This ring is the fixed half of a robot joint's output bearing. Heights are from its lower face.

- Rollers: 54, 2.5 mm diameter × 2.4 mm with 0.2 mm chamfers, crossed alternately at 45°. Pitch circle 43.2 mm, at height 6.15. They enter last, from outside. Inner ring: 45 mm up to height 3.9.
- Worst roller load: 97 N.
- Lip seal at the lower face: 47 mm outside, 2.5 mm wide.
- Above: a gear flange at height 8.8, centred by its 46 mm bore and sealed by an O-ring around that bore. A flexing membrane inside it lies at height 10.5.
- Outside: a 55 mm bore.
- On a 50.6 mm circle: sixteen M2 screws pass through, the first at 7.5°. Four M2 screws at 18.75° and each quarter turn end here, their tips at height 2. Two 2 mm dowels stand at 86.25° and 266.25°.
- 1,500 a year.

The rollers run straight on this ring, so it is bearing steel 100Cr6: turned and drilled soft, raceway hardened, then ground. Each flank of the V-shaped track bears on 1.37 mm of a roller. At 97 N the contact pressure is √(97/1.37 × 113,000/(π × 1.25)) ≈ 1,430 MPa, moderate for a hardened race.

A tilted roller measures 3.2 mm across its chamfered corners, so the radial filling hole is 3.3 mm. It sits at 86.25°, where one of the dowels can also pin its plug. The track is ground with the plug in place, so that the rollers meet no step.

A 45.99 mm spigot enters the flange's bore and stops 0.3 mm short of the membrane. The four threads start 4.2 mm below the top face, which leaves 2.6 mm of engagement. The dowel holes narrow to 1.6 mm and run through, for a punch. The thinnest walls are 0.4 mm, under the filling hole where the bore steps in above the seal, and 0.55 mm, between seal seat and screw holes.

The model, in CadQuery:

```python
"""Roller bearing outer ring."""

import math
import cadquery as cq

Z_FLANGE = 23.7
Z_BAND = Z_FLANGE + 9.5
Z_BRIM = Z_BAND + 8.8
OD = 55
MOUNT_R, MOUNT_N, MOUNT_D, MOUNT_ANGLE = 25.3, 16, 2.5, 7.5
CASE_SCREW_N, CASE_SCREW_ANGLE = 4, MOUNT_ANGLE + 180 / MOUNT_N
Z_CASE_THREAD = 37.8
PLUG_ANGLE = CASE_SCREW_ANGLE + 3 * 360 / MOUNT_N  # filling plug and the two dowels
DOWEL_D = 2
Z_DOWEL = 35.6
DOWEL_DRILL = 1.8
PUNCH_D = 1.6
M2 = 2
M2_CLEAR = 2.2
EDGE, LEAD_IN = 0.15, 0.3
REGISTER = 0.01  # play of the spigots that centre the gear
Z_DIAPHRAGM = 43.7
BRIM_BORE = 46
RACE_D, Z_RACE = 43.2, 39.35
VEE = 1.77  # half the diagonal of the square track; the rollers are graded to it for a light preload
RACE_GAP = 0.4  # from the pitch circle to each ring
VEE_RELIEF_W, VEE_RELIEF = 0.8, 1.7
Z_RACE_STEP = 37.1
Z_RACE_LIP = Z_DIAPHRAGM - 0.3
SEAL_OD = 47
SEAL_W = 2.5
SEAL_SHOULDER_D, Z_SEAL_SEAT = 45.6, Z_BAND + SEAL_W + 0.1
PLUG_D = 3.3


def polar(r, angle, across=0):
    """The point r out along angle, and `across` to the left of that line."""
    a = math.radians(angle)
    return r * math.cos(a) - across * math.sin(a), r * math.sin(a) + across * math.cos(a)


def half_section(corners, base=0):
    """The sketch of a turned outline, with the level `base` as the piece's z = 0."""
    return cq.Workplane("XZ").polyline([(d / 2, z - base) for d, z in corners]).close()


def vee(side):
    """One half of the rollers' square track, from below: side 1 in the outer ring, -1 in the inner."""
    mouth, neck = VEE - RACE_GAP, VEE_RELIEF_W / 2
    steps = [(RACE_GAP, -mouth), (VEE - neck, -neck), (VEE_RELIEF, -neck), (VEE_RELIEF, neck), (VEE - neck, neck), (RACE_GAP, mouth)]
    return [(RACE_D + 2 * side * out, Z_RACE + up) for out, up in steps]


OUTER_RING = [
    (SEAL_OD + 2 * 0.2, Z_BAND), (OD - 2 * EDGE, Z_BAND), (OD, Z_BAND + EDGE), (OD, Z_BRIM - EDGE), (OD - 2 * EDGE, Z_BRIM),
    (BRIM_BORE - REGISTER, Z_BRIM), (BRIM_BORE - REGISTER, Z_RACE_LIP - LEAD_IN), (BRIM_BORE - REGISTER - 2 * LEAD_IN, Z_RACE_LIP),
    (RACE_D + 2 * RACE_GAP, Z_RACE_LIP), *vee(1)[::-1], (RACE_D + 2 * RACE_GAP, Z_RACE_STEP + 0.2),
    (SEAL_SHOULDER_D, Z_RACE_STEP + 0.2), (SEAL_SHOULDER_D, Z_SEAL_SEAT), (SEAL_OD, Z_SEAL_SEAT), (SEAL_OD, Z_BAND + 0.2)]

brim = cq.Workplane("XY", origin=(0, 0, Z_BRIM - Z_BAND))
plug = cq.Workplane(cq.Plane(
    origin=(*polar(OD / 2, PLUG_ANGLE), Z_RACE - Z_BAND), xDir=(0, 0, 1), normal=(*polar(1, PLUG_ANGLE), 0)))

ring = (
    half_section(OUTER_RING, Z_BAND)
    .revolve(360, (0, 0, 0), (0, 1, 0))
    .copyWorkplane(brim)
    .polarArray(MOUNT_R, MOUNT_ANGLE, 360, MOUNT_N)
    .hole(MOUNT_D)
    # M2 for the housing screws
    .polarArray(MOUNT_R, CASE_SCREW_ANGLE, 360, CASE_SCREW_N)
    .cboreHole(M2, M2_CLEAR, Z_BRIM - Z_CASE_THREAD)
    # for the dowels
    .polarArray(MOUNT_R, PLUG_ANGLE, 360, 2)
    .cboreHole(DOWEL_DRILL, DOWEL_D, Z_BRIM - Z_DOWEL, Z_BRIM - Z_DOWEL + 0.6)
    .polarArray(MOUNT_R, PLUG_ANGLE, 360, 2)
    .hole(PUNCH_D)
    # filling hole
    .copyWorkplane(plug)
    .pushPoints([(0, 0)])
    .cskHole(PLUG_D, PLUG_D + 2 * LEAD_IN, 90, OD / 4)
)

result = ring
```
